A spring can helps a robot's shoulder by pulling on a rod. This part guides the rod where it leaves the can.

The rod is hard-chromed and ground to 39.94 mm. It slides 184 mm at up to 0.4 m/s. The can's end plate is 298 mm across and has a bore of 56 mm, 48 mm long, chamfered 1 mm at both ends. Take its outer face as datum. Inside the can there is free room round the rod, 132 mm across, for at least 60 mm beyond the plate.

Outside, the rod's eye comes to 18 mm from the datum when the arm is upright. When the can is off the robot, the eye, 52 x 40 mm, rests on the guide with 12 kN from the springs.

Grit and overspray must be kept out by a 40 x 50 x 5 wiper. The guide has to be greased from the side, with the can in place. Make it for 1,000 robots a year, one in each.

A chromed rod that slides under grease suits phosphor bronze, turned from cast tube.

The guide is 100 mm long below its flange, two and a half rod diameters, to keep the rod from tilting. Of this, 48 mm is 56.1 mm across and pressed into the plate. The rest is 55 mm, so it passes the bore freely and stands inside the can. The press fit closes the 40.1 mm bore by about 0.08, which leaves 0.08 mm of play there.

The flange is 76 mm across and 14 mm thick, so the eye stays 4 mm away in service. Off the robot, the eye's corners bear on about 275 mm² outside the wiper's chamfered recess: 12,000 / 275 = 44 MPa.

An M6 thread in the flange's rim takes a 45° grease nipple, DIN 71412 B. The thread's axis is 5.5 mm from the plate, and a grease gun's coupler is about 15 mm across, so it would not go onto a straight one. The nipple is screwed in before the guide is pressed into the plate, and left leaning away from the plate: afterwards its head could not swing past. Its grease way opens into a groove in the bore, just behind the wiper.

CAD program (CadQuery, mm):

```python
"""Guide bush."""

import cadquery as cq

LEAD_IN = 0.5
NIPPLE_THREAD, GREASE_WAY = 6, 5
ROD_D = 40
GUIDE_D = 56
GUIDE_L = 100
GUIDE_FLANGE = 14
GUIDE_FLANGE_D, GUIDE_NIPPLE_AT, WIPER_D, WIPER_W = 76, 5.5, 50, 5

GUIDE_NIPPLE = cq.Plane(origin=(0, GUIDE_FLANGE_D / 2, GUIDE_NIPPLE_AT), xDir=(0, 0, 1), normal=(0, 1, 0))

bore = ROD_D + 0.1  # the press fit closes it by 0.08
tail_r, fit_r, flange_r = (GUIDE_D - 1) / 2, (GUIDE_D + 0.1) / 2, GUIDE_FLANGE_D / 2
bore_r, wiper_r = bore / 2, WIPER_D / 2
wiper_z = GUIDE_FLANGE - WIPER_W

# (radius, height) up the outside and back down the bore, with the corners chamfered
profile = [
    (tail_r - LEAD_IN, -GUIDE_L),
    (tail_r, -GUIDE_L + LEAD_IN),
    (tail_r, -48),
    (fit_r, -48),
    (fit_r, 0),
    (flange_r - LEAD_IN, 0),
    (flange_r, LEAD_IN),
    (flange_r, GUIDE_FLANGE - LEAD_IN),
    (flange_r - LEAD_IN, GUIDE_FLANGE),
    (wiper_r + LEAD_IN, GUIDE_FLANGE),
    (wiper_r, GUIDE_FLANGE - LEAD_IN),
    (wiper_r, wiper_z),
    (bore_r + LEAD_IN, wiper_z),
    (bore_r, wiper_z - LEAD_IN),
    (bore_r, -GUIDE_L + LEAD_IN),
    (bore_r + LEAD_IN, -GUIDE_L),
]
bush = cq.Workplane("XZ").polyline(profile).close().revolve(360, (0, 0, 0), (0, 1, 0))

# grease groove
groove = cq.Workplane("XY", origin=(0, 0, GUIDE_NIPPLE_AT - 1.5)).circle((bore + 3) / 2).extrude(3)
bush = bush.cut(groove)

# grease nipple thread
thread = cq.Workplane(GUIDE_NIPPLE).circle(NIPPLE_THREAD / 2).extrude(-8)
bush = bush.cut(thread)

# grease way
way = cq.Workplane(GUIDE_NIPPLE).circle(GREASE_WAY / 2).extrude(-((GUIDE_FLANGE_D - ROD_D) / 2 + 1))
result = bush.cut(way)
```
